The underside of a magnet's steel frame is open and shows the coil. It needs an insulating closure that an assembler can push on by hand.

Datum: x from the breaker's seat, z from the coil's axis.
- Frame: two legs, y 17.5 to 20 on each side, and a back from x 71.5 to 74, all with lower edges at z -13.
- Catches on the legs' inner faces: bumps 5 mm long, 3.8 mm high and 0.9 mm proud, centred at x 22 and 53, z -8.
- Inside: a coil of 30.4 mm diameter between square flanges of 31 mm.
- A steel plate ends at x 3.3.
- The breaker leaves room down to z -20.
- V-0 material, no rattle, no loose fasteners.
- The mould may have two side slides.
- Annual quantity 50,000.

What is missing is a shallow tray that grips the frame from inside. Moulded V-0 polyamide insulates, and bends enough for snap loops.

The tray runs from x 3.4 to 73 and bears under the frame's lower edges. Its inner floor lies 0.1 mm below the coil's flanges and its outside at z -17. The sides slope in at 27° and the lower edges are rounded.

Four loops, 10 mm wide and 1.4 mm thick, rise inside the legs. Each has a tapered lead-in and a window that drops over a bump. They bend in 0.8 mm to pass it, and the coil leaves 1.2 mm. Over the 6.9 mm above the tray's rim that strains them by up to 1.5 × 1.4 × 0.8/6.9² = 3.5%, which this plastic takes for a moment. The window's catching edge is a flat wedge, rising 0.1 mm, that takes up the play.

A slide from each side forms the windows. The gate sits in a 0.4 mm deep well under the floor, so its stub doesn't stand proud.

The part in CadQuery (millimetres):

```python
"""Lower cover."""

from math import radians, tan
import cadquery as cq

DRAFT, WALL, PLAY = 0.6, 1.2, 0.1
FLOOR_R = 0.4
SHEET = 2.5
FRAME_L = 74
FRAME_W = 40
FRAME_LOW = -13
INSIDE_Y = FRAME_W / 2 - SHEET
LANCE_L, LANCE_H = 5, 0.9
LANCE_W = 3.8
LANCE_X, LANCE_Z = (22, 53), (-8, 12)
FLANGE = 31
COVER_X0, COVER_X1, COVER_Y, COVER_LOW, COVER_FLOOR = 3.4, 73, 19, -17, -FLANGE / 2 - PLAY
COVER_SLOPE, COVER_END_SLOPE, COVER_R, COVER_EDGE = 27, 3, (1.5, 4), 1.2
COVER_RIM, WELL_D, WELL_DEEP = 1.8, 6, 0.4  # the gate lies in a well in the underside
LOOP_W, LOOP_T, LOOP_Y, LOOP_TIP = 10, 1.4, INSIDE_Y - PLAY, 4.5  # the loops that snap over the lances
LEAD_IN, LEAD_IN_L = 0.9, 2
EYE_L, EYE_H = LANCE_L + 0.2, LANCE_W + 0.5


def loop_eye(x, z):
    """The window for the lance at x, z. The edge that catches is a flat wedge, which takes up the play."""
    catch, inner, crest, outer = z + LANCE_W / 2, LOOP_Y - LOOP_T, INSIDE_Y - LANCE_H, FRAME_W
    eye = [(inner, 0), (crest, 0), (LOOP_Y, PLAY), (outer, PLAY), (outer, -EYE_H), (inner, -EYE_H)]
    return cq.Workplane("YZ", origin=(x, 0, catch)).polyline(eye).close().extrude(EYE_L / 2, both=True)


def snap_loops(root, z):
    """Four loops that reach up from root past the lances at z; each has a lead-in."""
    tip = z + LOOP_TIP
    loops = (
        cq.Workplane("XY", origin=(0, 0, root))
        .pushPoints([(x, LOOP_Y - LOOP_T / 2) for x in LANCE_X])
        .rect(LOOP_W, LOOP_T)
        .extrude(tip - root, taper=DRAFT)
    )
    lead_in = [(LOOP_Y, tip - LEAD_IN_L), (LOOP_Y, tip), (LOOP_Y - LEAD_IN, tip)]
    loops = loops.cut(cq.Workplane("YZ").polyline(lead_in).close().extrude(FRAME_L))
    for x in LANCE_X:
        loops = loops.cut(loop_eye(x, z))
    return loops.mirror("XZ", union=True)


def tray(end_inset, side_inset, floor, radii):
    """The lower cover's body: it slopes in from under the frame down to the floor."""
    plans = []
    for drop in (0, FRAME_LOW - floor):
        end, side = end_inset + drop * tan(radians(COVER_END_SLOPE)), side_inset + drop * tan(radians(COVER_SLOPE))
        plan = (
            cq.Sketch()
            .rect(COVER_X1 - COVER_X0 - 2 * end, 2 * (COVER_Y - side))
            .vertices("<X")
            .fillet(radii[0])
            .reset()
            .vertices(">X")
            .fillet(radii[1])
            .reset()
        )
        plans.append(plan.moved(cq.Location(cq.Vector(0, 0, -drop))))
    return cq.Workplane("XY", origin=((COVER_X0 + COVER_X1) / 2, 0, FRAME_LOW)).placeSketch(*plans).loft()


def cover_room():
    room = tray(WALL, COVER_RIM, COVER_FLOOR, [max(r - WALL, 0.6) for r in COVER_R])
    return room.faces("<Z").edges().fillet(FLOOR_R)


well = cq.Solid.makeCone(
    WELL_D / 2,
    WELL_D / 2 - 3 * WELL_DEEP,
    WELL_DEEP,
    pnt=cq.Vector((COVER_X0 + COVER_X1) / 2, 0, COVER_LOW),
)

cover = (
    tray(0, 0, COVER_LOW, COVER_R)
    .faces("<Z")
    .edges()
    .fillet(COVER_EDGE)
    .cut(cover_room())
    .union(snap_loops(COVER_FLOOR, LANCE_Z[0]))
    .cut(cq.Workplane(obj=well))
)

result = cover
```
